Please design the upright that holds two bearings side by side in a joint block. Datum: midway between the bearing axes, at their height, on the inner face.

The axes lie at x ±90. Each takes a taper roller bearing 20 × 42 × 15, its outer ring thrust inward, with a 25 × 37 × 5 seal on its inner side. The outer ring must sit without play, yet go in and out by hand. A cap covers each bearing from outside: pilot Ø41.8 × 2, four M6 clearance holes on a 50 mm square.

The foot stands 55 below the axes on a plate with M10 screws at x ±90 and 8 mm dowels at x ±40, all 12.5 out from the inner face. A 15 mm rib meets the inner face at x = 0, with M8 threads 10 and 36 below the axes.

Each bearing carries up to 5.4 kN across its axis. Legs swing overhead, so stay within 36 above the axes. 240 a year.

A bearing that goes in by hand but has no play needs a seat that closes. I bore each seat to 42 mm, 17 mm deep, and then open it with a 3 mm slit. The slit steps up and inward to the top edge, leaving a tongue that an M6 screw pulls down. Both screws go in from the free edge, clear of the caps.

The seat leaves an 8 mm lip with a 37 mm bore. It is the shoulder for the outer ring and the housing for the seal. The slit cuts through this lip too, and would let grease out and dirt in round the seal. So a 3 mm filler of NBR rubber is bonded into each slit, through the full 25 mm, from the bore to 32 mm from the bearing's axis.

The blank is 25 mm S355, laser-cut. That thickness holds bearing, cap pilot and lip in one stack: 15 + 2 + 8. The top edge is 33 mm above the axes, which leaves 12 mm over the bearing. The load presses on the seat with only 5,400 / (42 × 12) = 11 MPa.

The foot is faced, and the bores are finished before the slits weaken them. The rib's screw heads are sunk in the outer face.

CAD program (build123d, mm):

```python
"""Cheek. Lying on its inner face. Two screws in its free edge close the stepped slits on the bearings."""

import math
from build123d import *

PAIR = 90
PITCH = {3: 0.5, 4: 0.7, 6: 1, 8: 1.25, 10: 1.5, 16: 2}
CLEAR = {3: 3.2, 4: 4.5, 6: 6.6, 8: 9, 10: 11, 16: 18}
COUNTERBORE = {6: (11, 6.5), 8: (14, 8.5)}
DOWEL_D = 8
DOWEL_DEPTH = 14
DOWEL_SEAT = DOWEL_D - 0.02
BLOCK_Y = 260
BLOCK_T = 10
BLOCK_SEAT = 65
CHEEK_T = 25
CHEEK_TOP = 33
CHEEK_CORNER = 12
CHEEK_FOOT = BLOCK_T - BLOCK_SEAT
CHEEK_LIP_D, CHEEK_LIP_T = 37, 8  # shoulder of the bearing and seat of its seal
CHEEK_DOWEL_Y, CHEEK_SCREW_DEPTH = 40, 24
SLIT = 3  # no cutter of 1 mm reaches through these slits
CHEEK_SLIT = [(PAIR - 15, 0), (49, 0), (49, 17), (8, 17), (8, CHEEK_TOP + 3)]
CLAMP_Y, CLAMP_DEPTH = 23, 34
RIB_SCREWS = (-10, -36)
CAP_HOLES = 50
CAP_SCREW_DEPTH = 14
JOINT_OD = 42


def tan(a):
    return math.tan(math.radians(a))


def square(side):
    return [(x * side / 2, y * side / 2) for x, y in ((1, 1), (-1, 1), (-1, -1), (1, -1))]


CHEEK = [(-BLOCK_Y / 2, CHEEK_FOOT), (BLOCK_Y / 2, CHEEK_FOOT), (BLOCK_Y / 2, CHEEK_TOP - CHEEK_CORNER), (BLOCK_Y / 2 - CHEEK_CORNER, CHEEK_TOP),
         (CHEEK_CORNER - BLOCK_Y / 2, CHEEK_TOP), (-BLOCK_Y / 2, CHEEK_TOP - CHEEK_CORNER)]
CHEEK_SLITS = [[(side * x, y) for x, y in CHEEK_SLIT] for side in (-1, 1)]
CAP_SCREWS = [(side * PAIR + x, y) for side in (-1, 1) for x, y in square(CAP_HOLES)]


def chamfered(outline):
    """A turned outline as (radius, z), with its chamfers cut."""
    corners, points = [Vector(p[0] / 2, p[1]) for p in outline], []
    for k, (corner, given) in enumerate(zip(corners, outline)):
        neighbours = (corners[k - 1], corners[(k + 1) % len(corners)])
        points += [corner + (n - corner).normalized() * given[2] for n in neighbours] if len(given) > 2 else [corner]
    return [(p.X, p.Y) for p in points]


def half_section(outline):
    with BuildSketch(Plane.XZ) as section:
        Polygon(*chamfered(outline), align=None)
    return section.sketch


def turned(outline):
    with BuildPart() as piece:
        revolve(half_section(outline), axis=Axis.Z)
    return piece.part


def tapped(size, depth):
    """A blind tapped hole down -z: the thread, then three pitches of the tap drill and its point."""
    core, end = size - PITCH[size], -depth - 3 * PITCH[size]
    return turned([(0, end - core / 2 * tan(20)), (core, end), (core, -depth), (size, -depth), (size, 0), (0, 0)])


def reamed(size, depth):
    """A blind reamed hole down -z, with the drill's end under it."""
    core = round(size - 0.2, 1)
    return turned([(0, -depth - 1 - core / 2 * tan(20)), (core, -depth - 1), (core, -depth), (size, -depth), (size, 0), (0, 0)])


def facing(point, way):
    """A place whose z points the given way."""
    return Plane(point, z_dir=way).location


thread, long_thread, cap_thread, dowel = tapped(6, CLAMP_DEPTH), tapped(10, CHEEK_SCREW_DEPTH), tapped(6, CAP_SCREW_DEPTH), reamed(DOWEL_SEAT, DOWEL_DEPTH)
with BuildPart() as cheek:
    with BuildSketch():
        Polygon(*CHEEK, align=None)
    extrude(amount=CHEEK_T)
    with Locations((-PAIR, 0, CHEEK_T), (PAIR, 0, CHEEK_T)):
        CounterBoreHole(CHEEK_LIP_D / 2, JOINT_OD / 2, CHEEK_T - CHEEK_LIP_T)
    mouths, floors = cheek.edges().filter_by(GeomType.CIRCLE).group_by(Axis.Z)[:-3:-1]
    chamfer(mouths + floors.group_by(SortBy.RADIUS)[0], 0.5)
    with BuildSketch():
        for slit in CHEEK_SLITS:
            for (x0, y0), (x1, y1) in zip(slit, slit[1:]):
                SlotCenterPoint(((x0 + x1) / 2, (y0 + y1) / 2), (x1, y1), SLIT)
    extrude(amount=CHEEK_T, mode=Mode.SUBTRACT)
    with Locations(*[(0, y, CHEEK_T) for y in RIB_SCREWS]):
        CounterBoreHole(CLEAR[8] / 2, COUNTERBORE[8][0] / 2, COUNTERBORE[8][1])
    with Locations(*[(x, y, CHEEK_T) for x, y in CAP_SCREWS]):
        add(cap_thread, mode=Mode.SUBTRACT)
    with Locations(*[facing((x, CHEEK_TOP, CHEEK_T / 2), (0, 1, 0)) for x in (-CLAMP_Y, CLAMP_Y)]):
        CounterBoreHole(CLEAR[6] / 2, COUNTERBORE[6][0] / 2, COUNTERBORE[6][1], CHEEK_TOP - CHEEK_SLIT[2][1])
        add(thread, mode=Mode.SUBTRACT)
    with Locations(*[facing((x, CHEEK_FOOT, CHEEK_T / 2), (0, -1, 0)) for x in (-PAIR, PAIR)]):
        add(long_thread, mode=Mode.SUBTRACT)
    with Locations(*[facing((x, CHEEK_FOOT, CHEEK_T / 2), (0, -1, 0)) for x in (-CHEEK_DOWEL_Y, CHEEK_DOWEL_Y)]):
        add(dowel, mode=Mode.SUBTRACT)

result = cheek.part
```
